Two small servo motors drive a robot's wrist through spur gears in a greased gearbox. This plate closes the gearbox and carries both motors. Datum: on the gearbox's joint face, midway between the two gear shafts; y towards the motors' axes, z along the line of the shafts; mm.

- Gear shafts: y 0, z ±20. Each ends in a bearing 16 across and 5 wide, which must float lengthwise against a spring 1 mm high.
- Motors: 40 square, axes at y 25.2, z ±20.5; pilot 30 × 3, four M4 on 46. Each has an O-ring in its flange face, in a groove 32 to 36.2 across, and a lip seal at its shaft. Their pinions' teeth start 12 mm from the motor's flange; the wheels' teeth lie 1 to 11 mm inside the gearbox.
- Gearbox: outline y −21 to 53, z ±41. M3 screws at (48, ±9), (17.5, ±37), (−16, 0); 3 mm pins at (48, ±33).
- Tooth force up to 170 N. Grease must not leak.
- 1,500 a year.

Gear mesh depends on the distance between each motor's pilot and its shaft's bearing, so both seats belong in one piece. It is milled from 6061 plate in two set-ups, without a casting pattern.

The plate is 12 mm thick. That puts the pinion's teeth at the joint face, where they cover the wheel's full width. The 30 mm motor bores go right through, for pilot and pinion.

The bearing seats are 16.02 mm, so the outer rings slide, and 6 mm deep: 5 for the bearing and 1 for its spring. Between a motor bore and its bearing seat 2.2 mm of wall remains, enough for 170 N.

All threads are blind, so no screw hole leads grease out. The motors' O-rings seal on the plate's flat face round the bores, and flange sealant closes the joint to the gearbox. Two 3 mm pin holes, 66 mm apart, fix the plate to the gearbox. Its outline follows the gearbox, and its edges are tumbled.

The model, in OpenSCAD:

```openscad
// Wrist motor plate. The brief's datum lies at x 486, y -85, z 0; x points from the motors into the gearbox.

$fn = 96;
eps = 0.01;

PITCH = [[3, 0.5], [4, 0.7]];
LEAD_IN = 0.5;
SLIDING = 0.02;  // the play of an outer ring that floats

MOTOR_PILOT = 30;
MOTOR_CIRCLE = 46;
MOTOR_SCREW = 4;
PINION_TEETH = 21;

RIM_Y = -32;
// one motor and its shaft above the middle, the other pair below
MOTOR_X = 474;
MOTOR_Z = 20.5;
SHAFT_Y = -85;
SHAFT_Z = 20;
GEARBOX_X = 486;
WHEEL_MODULE = 0.8;
WHEEL_TEETH = 42;
WHEEL_BEARING_D = 16;
WHEEL_BEARING_WIDTH = 5;
WHEEL_SPRING_WIDTH = 1;  // the rear bearing of each spur shaft slides in its seat, on a wave spring
MOTOR_Y = SHAFT_Y + sqrt(pow(WHEEL_MODULE * (WHEEL_TEETH + PINION_TEETH) / 2, 2) - pow(MOTOR_Z - SHAFT_Z, 2));

// y, z and radius of each corner
GEARBOX_OUTLINE = [[RIM_Y, -41, 3], [RIM_Y, 41, 3], [-106, 41, 21], [-106, -41, 21]];
MOTOR_PLATE_TAPS = [[-37, 9], [-37, -9], [-67.5, 37], [-67.5, -37], [-101, 0]];
MOTOR_PLATE_DOWELS = [[-37, -33], [-37, 33]];

// Places a piece that is drawn along z at a point, with its z along +x (way = 1) or -x (way = -1).
module station(x, y, z, way) {
    translate([x, y, z]) rotate([0, 90 * way, 0]) children();
}

// A rectangle with rounded corners (u, v, radius).
module outline(corners) {
    middle = (corners[0] + corners[2]) / 2;
    hull()
        for (c = corners)
            translate([c[0] - sign(c[0] - middle[0]) * c[2], c[1] - sign(c[1] - middle[1]) * c[2]])
                circle(r = c[2]);
}

// A bearing or pilot seat with a lead-in, from its mouth down.
module seat(d, depth) {
    rotate_extrude()
        polygon([
            [0, eps], [d / 2 + LEAD_IN, eps], [d / 2 + LEAD_IN, 0],
            [d / 2, -LEAD_IN], [d / 2, -depth], [0, -depth]
        ]);
}

// A hole of diameter d on the end of a deeper drilled core with a conical tip.
module drilled(d, depth, core, deep) {
    rotate_extrude()
        polygon([
            [0, eps], [d / 2, eps], [d / 2, -depth], [core / 2, -depth],
            [core / 2, -deep], [0, -deep - core / 2 * tan(20)]
        ]);
}

module tap(d, depth) {
    pitch = lookup(d, PITCH);
    drilled(d, depth, d - pitch, depth + 2 * pitch);
}

module ream(d, depth) {
    drilled(d, depth, d - 0.2, depth + 1);
}

difference() {
    translate([MOTOR_X, 0, 0]) rotate([90, 0, 90])
        linear_extrude(GEARBOX_X - MOTOR_X) outline(GEARBOX_OUTLINE);

    for (s = [1, -1]) {
        // motor pilot and screws
        station(MOTOR_X, MOTOR_Y, s * MOTOR_Z, -1) {
            seat(MOTOR_PILOT, GEARBOX_X - MOTOR_X + 0.5);
            for (a = [45:90:315])
                rotate([0, 0, a]) translate([MOTOR_CIRCLE / 2, 0, 0]) tap(MOTOR_SCREW, 8.5);
        }

        // rear bearing of the spur shaft
        station(GEARBOX_X, SHAFT_Y, s * SHAFT_Z, 1)
            seat(WHEEL_BEARING_D + SLIDING, WHEEL_BEARING_WIDTH + WHEEL_SPRING_WIDTH);
    }

    for (p = MOTOR_PLATE_TAPS)
        station(GEARBOX_X, p[0], p[1], 1) tap(3, 8.5);

    for (p = MOTOR_PLATE_DOWELS)
        station(GEARBOX_X, p[0], p[1], 1) ream(3, 6);
}
```
